Two of these uprights, 3,000 a year, hold up the rear deck of a racing quadcopter, and the same piece must serve left and right. Take the arm's root screw as zero, distances rearward and heights from the floor's top face: M3 screws come from below at 0, through a 6 mm thick arm root, and at 20.4 mm, through the floor, each reaching 5 mm in. The deck's underside is at 17.5 mm, with M3 screws from above at 0 (4 mm in) and 30.3 mm (6 mm in). The 3 mm floor ends at 23.5 mm and the 2 mm deck at 33.3 mm. A battery strap 16 mm wide crosses under the deck between the deck screws, and up to half of the battery's 20 N may land on the rear screw; tail-first crashes are common.

To serve both sides, the bracket is a flat profile with no handed features, bevelled alike on both faces. I mill it from 7075-T6 bar, 5 mm thick, so that the M3 threads in its edges keep 1 mm of metal on each side, and anodise it black.

A post stands on the arm root, and a rail falls from it to the foot. Under the deck this leaves about 6 mm of height beside the post and more behind it, until the leg rises, so the 16 mm strap passes freely.

A leg about 5 mm thick leans back to the rear deck screw. With 10 N on a 10 mm lever it sees about 12 MPa, even where the screw hole leaves 2 mm of its width.

A toe behind the floor and a lip behind the deck, each 0.3 mm clear, back up the screws in a tail-first hit. The foot's hole runs out through the rail, which gives the tap room.

The model, in CadQuery:

```python
"""Rear bracket, lying on one face: X runs rearward from the root screw, Y up from the floor's top face. The same piece on both sides."""

import math
import cadquery as cq

M3 = 3
ARM_T = 6
TOP_T = 2
UPRIGHT_T = 5
DECK_H = 17.5  # clear height between the plates
BEVEL = 0.5
MOUTH_D = 3.2  # countersink of an M3 tapped hole
CORNER_R = 1.1  # smallest inside corner of the uprights
TOE_H = 2.5
TAIL_SCREW, BRACKET_LIP, BRACKET_TOE, BRACKET_FOOT = 30.3, 33.6, 23.8, 20.4
LIP_H = DECK_H + TOP_T  # flush with the deck
BRACKET = [(-2.6, ARM_T, 0), (3, ARM_T, 0), (4.2, 7.9, 1.2), (17.7, 4.2, 1.5), (17.7, 0, 0), (BRACKET_TOE, 0, 0), (BRACKET_TOE, -TOE_H, 0), (25.7, -TOE_H, 0),
           (26.7, 4.4, 6), (35.5, 16.6, 0), (35.5, LIP_H, 0), (BRACKET_LIP, LIP_H, 0), (BRACKET_LIP, DECK_H, 0), (27.3, DECK_H, 0), (27.3, 13.6, 1.5),
           (21.3, 6, 1.2), (2.6, 11.4, 1.2), (2.6, DECK_H, 0), (-2.6, DECK_H, 0)]


def rounded(corners, thickness):
    """A plate from corners (x, y, radius)."""
    plate = cq.Workplane("XY").polyline([(x, y) for x, y, _ in corners]).close().extrude(thickness)
    for x, y, r in corners:
        if r:
            plate = plate.edges(cq.selectors.NearestToPointSelector((x, y, thickness / 2))).fillet(r)
    return plate


def relief(x, y, way):
    """The centre of a cutter's relief that frees the square corner at x, y; way points into the open."""
    return (x + CORNER_R * math.cos(math.radians(way)), y + CORNER_R * math.sin(math.radians(way)))


def on_edge(x, y, way):
    """The mouth of a hole in an upright's edge, facing up (1) or down (-1)."""
    return cq.Workplane("ZX" if way > 0 else "XZ", origin=(x, y, UPRIGHT_T / 2))


reliefs = (
    cq.Workplane("XY")
    .pushPoints([relief(BRACKET_LIP, DECK_H, 150), relief(BRACKET_TOE, 0, -135)])
    .circle(CORNER_R)
    .extrude(UPRIGHT_T)
)
bracket = rounded(BRACKET, UPRIGHT_T).cut(reliefs)
bracket = bracket.faces("<Z or >Z").edges().chamfer(BEVEL)

# The foot's hole runs out through the rail, to give the tap room
for mouth in (on_edge(0, ARM_T, -1), on_edge(0, DECK_H, 1), on_edge(BRACKET_FOOT, 0, -1), on_edge(TAIL_SCREW, DECK_H, 1)):
    bracket = bracket.copyWorkplane(mouth).pushPoints([(0, 0)]).cskHole(M3, MOUTH_D, 90, DECK_H - ARM_T)

result = bracket
```
